- Carries the motor, slip ring, home sensor and circuit board of a camera's roll drive, inside a dry housing.
- Datum: the roll axis, x to the side, y up.
- Room: 128 x 88 mm with 24 mm corner radii, centred on the axis.
- Held on four M4 standoffs at x = −38 and 46, y = ±30.
- Motor: shaft at x = 36, with a 12 mm boss round it. Three M3 threads lie on a 31 mm circle about x = 43, the first on the x axis, outward. Body 37 mm.
- Slip ring: on the axis, three M2 screws on an 18 mm circle at 60, 180 and 300 degrees. Its 5 mm rotor passes through, and wears an 8.2 mm sleeve just in front.
- Hall sensor: 4 mm round, at (0, −16).
- Board: four M3 standoffs at x = −52 and 14, y = ±29.
- Gear teeth push the motor sideways with up to 200 N. The gears, of module 1 with 20 degree teeth, have 0.12 mm of backlash with their axes 36 mm apart. 20 a year.

All the neighbours sit square to one plane, so the mount can be a flat plate with no bends. I cut it by laser from 3 mm 5052 sheet, which places every hole in one go, the motor's 36 mm from the slip ring's.

The outline is 126 x 78 mm with 20 mm corners. It clears the housing by 1 mm at the sides and 5 mm above and below, and still covers the motor, whose edge lies at x = 61.5 mm.

Two holes of 12.2 mm do different work. The one at x = 36 centres the motor on its 12 mm boss, so the tooth force doesn't rest on the clearance of the motor's screws. The one on the axis lets the slip ring's rotor through.

Screws that pass into other parts get clearance holes, 4.5 mm for the standoffs and 3.4 mm for the motor. The 4.5 mm holes let the whole plate shift 0.25 mm each way, and the gears jam once their axes stand 0.12 / (2 tan 20°) = 0.16 mm too close. So slide the plate until the gears turn freely all the way round with a little play, then tighten the four M4 screws. At 1.5 kN each and a friction of 0.15 they grip with 900 N, against the teeth's 200 N. The board's posts and the slip ring screw into threads in the plate itself; 3 mm gives M3 six turns. The sensor is glued into a 4.1 mm hole.

The part in build123d (millimetres):

```python
"""Motor mount."""

import math
from build123d import *

CLEAR = {2: 2.4, 3: 3.4, 4: 4.5, 5: 5.5, 6: 6.6, 8: 9}  # ISO 273, medium
MODULE = 1
GEAR_TEETH = 54
PINION_TEETH = 18
PINION_X = MODULE * (GEAR_TEETH + PINION_TEETH) / 2
MOUNT_T = 3
MOUNT_POSTS = [(x, y) for x in (-38, 46) for y in (-30, 30)]
ROLL_MOTOR_OFF, ROLL_MOTOR_PCD, SLIP_PCD = 7, 31, 18
HOME_D = 4
ROLL_HOME_R = 16
CAMERA_BOARD_X = -19
CAMERA_BOARD_HOLES = [(x, y) for x in (-33, 33) for y in (-29, 29)]
DOWN = (Align.CENTER, Align.CENTER, Align.MAX)


def top(points, z):
    return [Pos(x, y, z) for x, y in points]


def circle(pcd, count, start=45):
    return [(pcd / 2 * math.cos(a), pcd / 2 * math.sin(a)) for a in (math.radians(start + k * 360 / count) for k in range(count))]


def holes(places, d, depth, lead=0):
    """Plain holes; each place's z points out of the metal."""
    with Locations(*places):
        Cylinder(d / 2, depth, align=DOWN, mode=Mode.SUBTRACT)
        if lead:
            Cone(d / 2, d / 2 + lead, lead, align=DOWN, mode=Mode.SUBTRACT)


ROLL_MOTOR_SCREWS = [(PINION_X + ROLL_MOTOR_OFF + x, y) for x, y in circle(ROLL_MOTOR_PCD, 3, 0)]
CAMERA_POSTS = [(CAMERA_BOARD_X + x, y) for x, y in CAMERA_BOARD_HOLES]

with BuildPart() as mount:
    with BuildSketch():
        RectangleRounded(2 * 63, 2 * 39, 20)
    extrude(amount=MOUNT_T)
    holes(top([(0, 0), (PINION_X, 0)], MOUNT_T), 12.2, MOUNT_T)
    holes(top(MOUNT_POSTS, MOUNT_T), CLEAR[4], MOUNT_T)
    holes(top(ROLL_MOTOR_SCREWS, MOUNT_T), CLEAR[3], MOUNT_T)
    holes(top(CAMERA_POSTS, MOUNT_T), 3, MOUNT_T)
    holes(top(circle(SLIP_PCD, 3, 60), MOUNT_T), 2, MOUNT_T)
    holes([Pos(0, -ROLL_HOME_R, MOUNT_T)], HOME_D + 0.1, MOUNT_T)

result = mount.part
```
